Crews must see from above how far a DN350 butterfly valve is open. Please design the pointer that turns with its stem, through 90°, over a fixed scale. Datum: the top of the worm wheel's hub, on the stem's axis.

- Hub: 65 mm across, with a 36 mm bore and keyways that must stay dry. Two M5 tapped holes, 14 mm deep, lie 49 mm apart on a line square to the valve disc.
- Gasket on the hub: 60 mm across, 0.5 mm thick.
- Gearbox cover: its flat top lies 0.5 mm below the datum and surrounds the hub closely. The scale's marks run from 50 to 68 mm radius, one every 15°.

The pointer must lie parallel to the disc. It carries no working load, but stands in rain and gets knocked, at −10 to 80 °C. One per valve, 600 valves a year.

A raised arrow on a round cap shows the disc's direction and roofs the hub at the same time. Sand-cast in ductile iron with the arrow down, it needs only facing, drilling and countersinking before its epoxy coat. The arrow is part of the casting, so it cannot peel off or slip round.

- **Cap:** 90 mm across and 5 mm thick. Its rim ends 5 mm inside the scale's marks, so they stay visible. It overhangs the joint between hub and cover by 12.5 mm and sheds rain beyond it.
- **Neck:** 60 mm across, to press the whole gasket over bore and keyways. Its 4 mm height lifts the cap 5 mm clear of the fixed cover.
- **Arrow:** about 61 × 24 mm and 3 mm high, set 12.5 mm off centre so that its tip comes close to the rim. It runs between the two screws, parallel to the disc.
- **Screw holes:** 5.5 mm, countersunk for flat heads.

The model, in CadQuery:

```python
"""Indicator; z = 0 under the neck, on the gasket, 0.5 mm above the hub's top; x runs along the valve's disc."""

import cadquery as cq

INDICATOR_D, INDICATOR_T, INDICATOR_NECK_D, INDICATOR_NECK_H, INDICATOR_PITCH = 90, 5, 60, 4, 49
POINTER_L, POINTER_W, POINTER_H, POINTER_X = 61, 24, 3, 12.5
CLEARANCE = {3: 3.4, 5: 5.5, 6: 6.6, 8: 9, 10: 11, 12: 13.5}
SUNK_HEAD_D = 11.2  # M5


def outline(points):
    """A closed sketch through (u, v) corners; a third number rounds that corner."""
    sketch = cq.Sketch().polygon([p[:2] for p in [*points, points[0]]])
    for u, v, radius in (p for p in points if len(p) == 3):
        sketch = sketch.reset().vertices(cq.selectors.NearestToPointSelector((u, v, 0))).fillet(radius)
    return sketch.reset()


def arrow(length, width):
    """An arrow along the plane's x, about its origin."""
    half = [(-length / 2, width / 6, 1), (0, width / 6, 2.5), (0, width / 2, 1)]
    return outline([*[(u, -v, r) for u, v, r in half], (length / 2 + 2, 0, 1.2), *half[::-1]])


def level(part, height):
    """The edges that lie flat at that height."""
    return part.edges().filter(lambda edge: abs(edge.Center().z - height) < 0.001)


def indicator_casting():
    """The pointer lies parallel to the disc."""
    top = INDICATOR_NECK_H + INDICATOR_T
    profile = outline([(0, 0), (INDICATOR_NECK_D / 2, 0), (INDICATOR_NECK_D / 2 + 0.5, INDICATOR_NECK_H, 2.5), (INDICATOR_D / 2, INDICATOR_NECK_H, 1.5),
                       (INDICATOR_D / 2, top, 2), (0, top)])
    disc = cq.Workplane("XZ").placeSketch(profile).revolve(360, (0, 0, 0), (0, 1, 0))
    pointer = (
        cq.Workplane("XY", origin=(POINTER_X, 0, top))
        .placeSketch(arrow(POINTER_L, POINTER_W))
        .extrude(POINTER_H, taper=10)
    )
    indicator = disc.union(pointer)
    return level(indicator, top).filter(lambda edge: not edge.IsClosed()).fillet(2)


result = (
    indicator_casting()
    .copyWorkplane(cq.Workplane("XY", origin=(0, 0, INDICATOR_NECK_H + INDICATOR_T)))
    .pushPoints([(0, -INDICATOR_PITCH / 2), (0, INDICATOR_PITCH / 2)])
    .cskHole(CLEARANCE[5], SUNK_HEAD_D, 90)
)
```
